For the current transformer on a 24 kV breaker we need the magnetic core, 1,800 a year. It is cast in epoxy, concentric with a straight live conductor.

From the conductor's axis: the casting's bore has 10.25 mm radius. Between bore and winding there must be at least 25 mm of resin. The winding adds 4 mm on every side of the core, has 150 turns of 1.8 mm copper wire, and must stay within 70 mm radius and 60 mm length.

The line current is 750 A at 50 Hz for 5 A out. At 5 A the winding has to produce about 2.7 V for burden and leads together. The protection relay can be set as high as 40 A, and the core must not saturate before that.

At 40 A burden and leads take 8 x 2.7 = 21.6 V. The winding's own resistance comes on top: 150 turns of about 130 mm have 0.13 ohms and take another 5.4 V, so the core must induce 27 V. A section of 18 x 40 mm is 720 mm², of which about 95%, or 684 mm², is steel, and 27 V / (4.44 x 50 x 150 x 0.000684) gives 1.2 T. Grain-oriented steel saturates near 1.8 T, so the relay sees a true steady current up to its highest setting.

The core is a plain ring with 42 mm inner and 60 mm outer radius. With the winding it begins at 38 mm, which leaves nearly 28 mm of resin over the bore. Outside it reaches 64 mm, and it is 48 mm long, so the casting has resin to spare there.

It is wound from 0.3 mm strip, about 60 layers, on a mandrel. In this way the flux follows the grain all round and crosses no cut. Annealing removes the winding stress, and resin then holds the layers together.

The part in build123d (millimetres):

```python
"""CT core."""

from math import acos, sin, tan
from build123d import *

CT_CORE_R = 42
CT_CORE_BUILD = 18
CT_CORE_W = 40


def outline(corners):
    """A face through corners (x, y) or (x, y, radius)."""
    edges, ends = [], []
    for before, here, after in zip([corners[-1], *corners], corners, [*corners[1:], corners[0]]):
        p = Vector(here[:2])
        if len(here) < 3:
            ends.append((p, p))
            continue
        a, b = (Vector(before[:2]) - p).normalized(), (Vector(after[:2]) - p).normalized()
        half = acos(a.dot(b)) / 2
        ends.append((p + a * (here[2] / tan(half)), p + b * (here[2] / tan(half))))
        edges.append(Edge.make_three_point_arc(ends[-1][0], p + (a + b).normalized() * (here[2] / sin(half) - here[2]), ends[-1][1]))
    edges += [Edge.make_line(a[1], b[0]) for a, b in zip(ends, [*ends[1:], ends[0]]) if (a[1] - b[0]).length > 1e-6]
    return Face(Wire(edges))


def turn(profile, mode=Mode.ADD, place=Location()):
    """Revolves corners (r, z) or (r, z, radius) about z."""
    revolve(place * (Plane.XZ * outline(profile)), Axis.Z.located(place), mode=mode)


def ct_ring(grow, *r):
    inner, outer, half = CT_CORE_R - grow, CT_CORE_R + CT_CORE_BUILD + grow, CT_CORE_W / 2 + grow
    return [(inner, -half, *r), (outer, -half, *r), (outer, half, *r), (inner, half, *r)]


with BuildPart() as core:
    turn(ct_ring(0))

result = core.part
```
